A 200 mm display figure of up to 250 g stands freely on two feet, on shelves up to 5 degrees out of level. This is its right foot, 100 a year. The datum is the ankle axis, 26.5 mm above the shelf; the figure's weight acts 110 mm above the shelf and up to 9 mm behind that axis, and the other foot's middle is 45 mm to the side. The shin is 24.5 mm wide and ends 8.5 mm below the axis. It reaches 8.75 mm to the rear and 14.25 mm to the front, and must lean 30 degrees back and 14 forward. Its rubbing faces are 19 mm apart, at the head of channels 13.8 mm wide that are open below. An M3 x 25 screw with 8 mm disc springs enters from the outer side, threads into the shin and pulls with 100 N.

Standing comes first. The flat sole runs from 35 mm ahead of the ankle to 26 mm behind, so the heel lies 17 mm behind the rearmost weight and the figure tips at atan(17 / 110) = 9 degrees. The foot is 32.5 mm wide, which leaves 12.5 mm between the two.

I print it in PA12 powder on its side, which keeps the sole from curling. Two 3.6 mm walls stand 25.3 mm apart round the shin. Bosses of 13 mm reach in to the shin's rubbing faces and fit its channels with 0.4 mm on each side. The outer boss has a 12 mm friction ring and the sunk screw head; the tip ends blind in the inner wall.

The pocket's floor is 12 mm below the axis, which lets the shin lean 15 degrees forward. A ridge behind stops it flat at 36 degrees back. The rest is hollow, with a middle rib and four 4.5 mm powder holes in the sole.

The model, in CadQuery:

```python
"""Right foot."""

import math
import cadquery as cq

WALL = 1.5
ESCAPE_D = 4.5  # holes in hidden faces that let the powder out
GAP, LEAD = 0.4, 0.4  # between free faces; lead-in on holes, slots, forks and pilots
SCREW_L = 16
ANKLE_SCREW_L = 25
WASHER_T = 0.5
DISC_H = 0.55
HOLE_D, WELL_D, WELL_FLOOR, TIP_ROOM = 3.4, 8.6, 2.3, 1  # a screw's hole, and the well that sinks its head and centres springs and washer
# How far the screw at each of the figure's joints squeezes its two disc springs together, from first touch; after each, the force in N and the holding torque in N mm at a friction of 0.25
SQUEEZE = {
    "ankle": 0.35,  # 100, 155
    "knee": 0.35,  # 100, 155
    "hip": 0.3,  # 90, 165
    "waist": 0.15,  # 53, 95
    "shoulder": 0.3,  # 90, 105
    "arm": 0.15,  # 53, 65
    "elbow": 0.15,  # 53, 65
    "neck": 0.1,  # 38, 45
    "wrist": 0.1,  # 38, 45
}
ANKLE_W = 19
LEG_RING_R = 6
RING_W = 1.5
FOOT_W, FOOT_TOP_R, ANKLE_Z = 32.5, 3, 26.5
ANKLE_BOSS_R = 6.5  # on the inside of each wall
FOOT_SIDE = [(-35, 0), (-36, 1), (-36, 7), (-24, 20.5), (-19, 22), (-5.5, 35.5), (7.5, 36.5), (12.5, 29), (17, 14.5), (23, 7.5), (26, 3), (26, 0)]  # y, height
POCKET_FRONT, POCKET_FLOOR = -18.5, -12
ANKLE_BACK, RIDGE_SPAN = 36, (5, 9.5)  # leaning back this far, the shin's end lands flat on a ridge in that floor, from and to so far behind its middle
SOLE_HOLES_Y, SOLE_HOLES_PITCH = -5.5, (13, 46)
SHIN_L = 42
SHIN_W = 24.5
SHIN_END = -50.5
SIDES = {"right": -1, "left": 1}
FOOT_SLOT = SHIN_W + 2 * GAP
STACK = WASHER_T + 2 * DISC_H - max(SQUEEZE.values())


def slab(points, width):
    """A solid of that width, centred across x, from points (y, z)."""
    return cq.Workplane("YZ", origin=(-width / 2, 0, 0)).polyline(points).close().extrude(width)


def turned(points):
    """A solid about x from points (radius, x)."""
    return cq.Workplane("XY").polyline([(x, r) for r, x in points]).close().revolve(360, (0, 0), (1, 0))


def screw_way(seat, face, length):
    """A screw's way down x: a well from the face, which narrows to the washer's seat, then a hole that ends past the tip."""
    well, hole, end = WELL_D / 2, HOLE_D / 2, seat + STACK - length - TIP_ROOM
    return turned([(0, face + WALL), (well + LEAD, face + WALL), (well + LEAD, face), (well, face - LEAD), (well, seat + WASHER_T), (well - WASHER_T, seat),
                   (hole + LEAD, seat), (hole, seat - LEAD), (hole, end), (0, end)])


def friction_ring(r, width):
    """The raised ring on the cheek at +x that a tongue of that width rubs on."""
    face = width / 2
    return turned([(r - RING_W, face), (r, face), (r + GAP, face + GAP), (r - RING_W - GAP, face + GAP)])


def fork_bore(width, face, length=SCREW_L):
    """A screw's way through a fork round a tongue of that width: sunk in the cheek at +x, blind in the other."""
    r, inner = HOLE_D / 2, -width / 2 - GAP
    lead_in = turned([(0, inner), (r + LEAD, inner), (r, inner - LEAD), (0, inner - LEAD)])
    return screw_way(width / 2 + WELL_FLOOR, face, length).union(lead_in)


def make_left_foot():
    """A hollow wedge with two walls that carry the ankle screw, and a ridge between them that stops the shin."""
    side = [(y, height - ANKLE_Z) for y, height in FOOT_SIDE]
    sin, cos = math.sin(math.radians(ANKLE_BACK)), math.cos(math.radians(ANKLE_BACK))
    shin_end = SHIN_END + SHIN_L
    crest, hollow = ((y * cos + shin_end * sin, shin_end * cos - y * sin) for y in RIDGE_SPAN)
    ridge = [(crest[0] - (crest[1] - POCKET_FLOOR), POCKET_FLOOR), crest, hollow]
    pocket = [(POCKET_FRONT, POCKET_FLOOR), *ridge, (SHIN_L, hollow[1]), (SHIN_L, SHIN_L), (POCKET_FRONT, SHIN_L)]

    foot = slab(side, FOOT_W).edges("|X").sort(lambda e: e.Center().z)[-2:].fillet(FOOT_TOP_R)
    foot = foot.cut(slab(pocket, FOOT_SLOT))  # open to the rear
    foot = (
        foot.edges()
        .filter(lambda e: abs(abs(e.Center().x) - FOOT_SLOT / 2) < 1e-6 and e.Center().z > 0)
        .chamfer(LEAD)
    )

    # two rooms and a rib between them
    rooms_w = FOOT_W - 2 * WALL
    rooms = (
        slab(side, rooms_w)
        .cut(slab(pocket, FOOT_W))
        .faces("<X")
        .wires()
        .toPending()
        .offset2D(-WALL, "intersection")
        .extrude(rooms_w, combine=False)
        .cut(cq.Workplane("XY").box(WALL, 2 * SHIN_L, 2 * SHIN_L))
    )
    foot = foot.cut(rooms)

    sole_holes = (
        cq.Workplane("XY", origin=(0, SOLE_HOLES_Y, -ANKLE_Z))
        .rarray(*SOLE_HOLES_PITCH, 2, 2)
        .circle(ESCAPE_D / 2)
        .extrude(WALL)
    )
    foot = foot.cut(sole_holes)

    inner = ANKLE_W / 2 + GAP
    for s in SIDES.values():
        boss = cq.Workplane("YZ", origin=(s * inner, 0, 0)).circle(ANKLE_BOSS_R).extrude(s * (FOOT_SLOT / 2 - inner))
        foot = foot.union(boss)
    return foot.union(friction_ring(LEG_RING_R, ANKLE_W)).cut(fork_bore(ANKLE_W, FOOT_W / 2, ANKLE_SCREW_L))


left = make_left_foot()

result = left.mirror("YZ")
```
